When robots nudge each other, the thin plastic skirt of the shell must not take the blow alone. Eight of these per robot, 8,000 a year, stand on the base plate just inside the skirt and pass up to 300 N sideways into the plate; they also guide the shell as it is lowered from above. Measured from the axis of a 5.5 mm hole in the 3.4 mm plate, the skirt's inner face is 12.5 mm away. It starts 5 mm above the plate and leans inward by 1.5°. A foam strip lies on the plate between 6.5 and 14.5 mm from the axis, 8 mm high before the skirt squeezes it.

The foam lies between this post and the skirt, so the post has to reach over it. An 11 mm stem stands 1 mm clear of the strip. At 10 mm height, above the uncompressed foam, it widens to a 22 mm head, which leaves at most 1.5 mm to the skirt. The skirt gives that much, then bears on metal. A 3 mm chamfer on top leads the shell down.

A round part needs no alignment and turns quickly from 6061 bar, which matters at 8,000 a year. One M5 screw from below holds it in a blind thread 10 mm deep. The skirt leans inward, so it meets the head at the chamfer's lower edge, 15 mm up. A 300 N push there would tip the post about its 5.5 mm foot radius; 300 × 15 ÷ 5.5 = 820 N of screw tension prevents that, well within an M5.

The model, in CadQuery:

```python
"""Skirt stop. Its head reaches over the foam and takes a knock on the skirt into the base plate; its cone guides the shell down."""

import cadquery as cq

STOP_D = 22
STOP_STEM_D = 11
STOP_STEM_H = 10
STOP_H = 18
STOP_LEAD = 3


TAP_L, TAP_DRILL_L = 10, 14  # depth of the blind thread, and of its drill


def blind_hole(d, depth, drill, drilled):
    """The room of a tapped or reamed hole, down from z = 0, with its drill's point."""
    return (
        cq.Workplane("XZ")
        .polyline([(0, 0), (d / 2, 0), (d / 2, -depth), (drill / 2, -depth), (drill / 2, -drilled), (0, -drilled - 0.3 * drill)])
        .close()
        .revolve(360, (0, 0, 0), (0, 1, 0))
    )


def tapped(d, pitch):
    return blind_hole(d, TAP_L, d - pitch, TAP_DRILL_L)


result = (
    cq.Workplane("XY")
    .circle(STOP_STEM_D / 2)
    .extrude(STOP_STEM_H)
    .faces(">Z")
    .workplane()
    .circle(STOP_D / 2)
    .extrude(STOP_H - STOP_STEM_H)
    .faces(">Z")
    .edges()
    .chamfer(STOP_LEAD)
    .cut(tapped(5, 0.8).rotate((0, 0, 0), (1, 0, 0), 180))
)
```
